A contactor's 230 V magnet needs a former for 2,400 turns of 0.212 mm wire, fitted over the middle pole of an E-shaped core. Taking the ribs on which it rests as zero, other ribs hold it down at 18 mm; the pole is 16 x 20 mm, its laminations may stack up to 0.5 mm thicker than the 20, and the core's outer legs stand 40 mm apart; two rubber buffers beside the core press on it from below. The armature's pole, of the same section, moves between 19.5 and 13.5 mm at 0.4 m/s and must not catch on the way in, while its return spring, 30 mm outside and of 1.2 mm wire, stands on the former and has to stay centred; the shell leaves 50 mm across the core, the air around reaches 55 C, and 4,000 are needed a year.

The former holds the winding, takes in the armature's pole and centres a spring. Moulded flame-retardant, glass-filled polyamide insulates the coil and stays stiff between the ribs that clamp it.

The flanges are 44 x 39 mm, which leaves 0.5 mm to each outer leg, and up to 1.5 mm thick. Between them are 15 mm of height. A winding 9.4 mm deep then has 141 mm2, of which the wire takes 2,400 x 0.212² = 108 mm2. The rest is for enamel and uneven layers.

The bore is at least 20.8 mm across the stack of laminations, so one that is 20.5 mm thick does not scrape. Four lips stand 3 mm above the top flange, to 21 mm. The open armature's pole ends at 19.5 mm, so it stays at least 1.5 mm inside them and has no edge to hit. Two low arcs fit inside the spring.

Two slides form the winding room, so the tube and flanges taper both ways.

CAD program (FreeCAD, mm):

```python
"""Bobbin. Tube and flanges are drafted to both sides of the middle, where the slides part.

The ribs on which it rests, the brief's zero, lie at z = 12.5.
"""

import math
import FreeCAD as App
import Part
from FreeCAD import Vector

K_WALL = 2
FIT = 0.4
CORE_T = 20
CORE_BACK = 8
CORE_TONGUE = 16
CORE_ROOM = CORE_T + 0.8  # whatever goes round a stack: the thickness of its 40 sheets strays by up to 0.5
CORE_FLOAT = 0.5
PAD_T = 2
CORE_Z = K_WALL + PAD_T
BOBBIN = (44, 39, 18)
BOBBIN_FLANGE = 1.5
BOBBIN_WALL = 1.2
BOBBIN_Z = CORE_Z + CORE_BACK + CORE_FLOAT
BOBBIN_TOP, BOBBIN_LIP_W, BOBBIN_LIP_H = BOBBIN_Z + BOBBIN[2], 10, 3
RETURN_SPRING = dict(outer=30, wire=1.2)
DRAFT = 0.6


def drafted(z, wide, long, amount):
    """A block from a rectangle on the level z, narrowing by the mould's draft."""
    w, l, h = wide / 2, long / 2, abs(amount)
    inset = h * math.tan(math.radians(DRAFT))
    block = Part.makeWedge(-w, 0, -l, inset - l, inset - w, w, h, l, l - inset, w - inset)
    block.rotate(Vector(0, 0, 0), Vector(1, 0, 0), 90 if amount > 0 else -90)
    block.translate(Vector(0, 0, z))
    return block


BOBBIN_BORE = (CORE_ROOM + 0.5, CORE_TONGUE + 0.8)  # at the wide end of its draft
BOBBIN_TUBE = (BOBBIN_BORE[0] + 2 * BOBBIN_WALL, BOBBIN_BORE[1] + 2 * BOBBIN_WALL)

top, slope = BOBBIN_TOP, math.tan(math.radians(DRAFT))
x, y, rim = BOBBIN_TUBE[0] / 2, BOBBIN_TUBE[1] / 2, BOBBIN[1] / 2
low, high = BOBBIN_Z + BOBBIN_FLANGE, top - BOBBIN_FLANGE

block = Part.makeBox(*BOBBIN, Vector(-BOBBIN[0] / 2, -rim, BOBBIN_Z))
block = block.makeFillet(2, [e for e in block.Edges if e.BoundBox.ZLength > 1])
corners = [(0, low), (rim, low - rim * slope), (rim, high + rim * slope), (0, high), (-rim, high + rim * slope), (-rim, low - rim * slope)]
points = [Vector(-BOBBIN[0], py, pz) for py, pz in corners]
room = Part.Face(Part.makePolygon(points + points[:1])).extrude(Vector(2 * BOBBIN[0], 0, 0))
flanges = block.cut(room)

corners = [(x, 0), (x - y * slope, y), (y * slope - x, y), (-x, 0), (y * slope - x, -y), (x - y * slope, -y)]
points = [Vector(px, py, BOBBIN_Z) for px, py in corners]
tube = Part.Face(Part.makePolygon(points + points[:1])).extrude(Vector(0, 0, BOBBIN[2]))
tube = tube.makeFillet(BOBBIN_WALL, [e for e in tube.Edges if e.BoundBox.ZLength > 1 and abs(e.CenterOfMass.y) > 1])

seat = RETURN_SPRING["outer"] - 2 * RETURN_SPRING["wire"] - FIT
ring = Part.makeCylinder(seat / 2, BOBBIN_FLANGE, Vector(0, 0, top))
ring = ring.cut(Part.makeCylinder(seat / 2 - BOBBIN_WALL, BOBBIN_FLANGE, Vector(0, 0, top)))
arcs = ring.common(Part.makeBox(CORE_TONGUE, BOBBIN[1], BOBBIN_FLANGE, Vector(-CORE_TONGUE / 2, -rim, top)))  # two arcs centre the spring

lips = []
for size in ((BOBBIN_TUBE[0], BOBBIN_LIP_W), (BOBBIN_LIP_W, BOBBIN_TUBE[1])):  # the armature's tongue never leaves these four lips
    lips.append(drafted(top, *size, BOBBIN_LIP_H))

bobbin = flanges.multiFuse([tube, arcs] + lips).removeSplitter()
bobbin = bobbin.cut(drafted(top + BOBBIN_LIP_H, *BOBBIN_BORE, -BOBBIN[2] - BOBBIN_LIP_H))

result = bobbin.removeSplitter()
Part.show(result)
```
